A motor driver board in a sealed underwater housing sheds its heat into the metal cover in front of it. This piece fills the gap between them.
- Cover: a flat round land, 42 mm across. The gap to the board is 1.2 mm, set by standoffs.
- In the middle a plastic flange 22 mm across stands up 1 mm from the land and must not be covered.
- Motor wires pass through a slot 11 mm wide, from 13.5 mm off the centre out to the rim, with corners of 3.5 mm. Keep it open.
- Solder joints on the board differ in height; the piece must follow them and must not conduct electricity.
- Up to 16 W of heat in bursts.
- It has to stay put while the board is fitted, and come off at a repair.
- 300 a year.

Uneven solder joints rule out a hard spacer, and paste would be messy at every repair. A soft silicone sheet, filled to conduct heat, follows the joints, insulates, and clings by its own tack while the board goes on.

The sheet is 1.5 mm thick. Closed to 1.2 mm it is squeezed by a fifth, so it touches both faces.

The outside is 41 mm on the 42 mm land, and the hole is 23 mm round the 22 mm flange, so the sheet may be laid 0.5 mm off centre. Squeezed silicone spreads further than that, and may lean on the flange's side. The wire slot repeats the cover's, with the same corners. The squeezed sheet bulges about 1 mm into it from each side, so about 9 mm of its 11 mm width stay open; the wires take 5 mm. About 830 mm² of contact remains. Order a grade of at least 3 W/m·K: 16 W through 1.2 mm of it then cost about 8 K, even if they last. Plain silicone, at about 0.2 W/m·K, would cost 116 K.

The outline is flat. Its narrowest place, the strip between hole and slot, is 2 mm wide, which a simple knife die still cuts in one stroke with the rest.

CAD program (CadQuery, mm):

```python
"""Gap pad."""

import cadquery as cq

MOTOR_D = 57
NOTCH_X = 13.5
NOTCH_W = 11
NOTCH_R = 3.5
PAD_T, PAD_D, PAD_HOLE = 1.5, 41, 23


def notch(height):
    """The way of the motor's wires through cover, pad and driver board."""
    return (
        cq.Workplane("XY", origin=(NOTCH_X, 0, 0))
        .box(MOTOR_D, NOTCH_W, height, centered=(False, True, False))
        .edges("|Z")
        .fillet(NOTCH_R)
    )


pad = (
    cq.Workplane("XY")
    .circle(PAD_D / 2)
    .circle(PAD_HOLE / 2)
    .extrude(PAD_T)
    .cut(notch(PAD_T))
)

result = pad
```
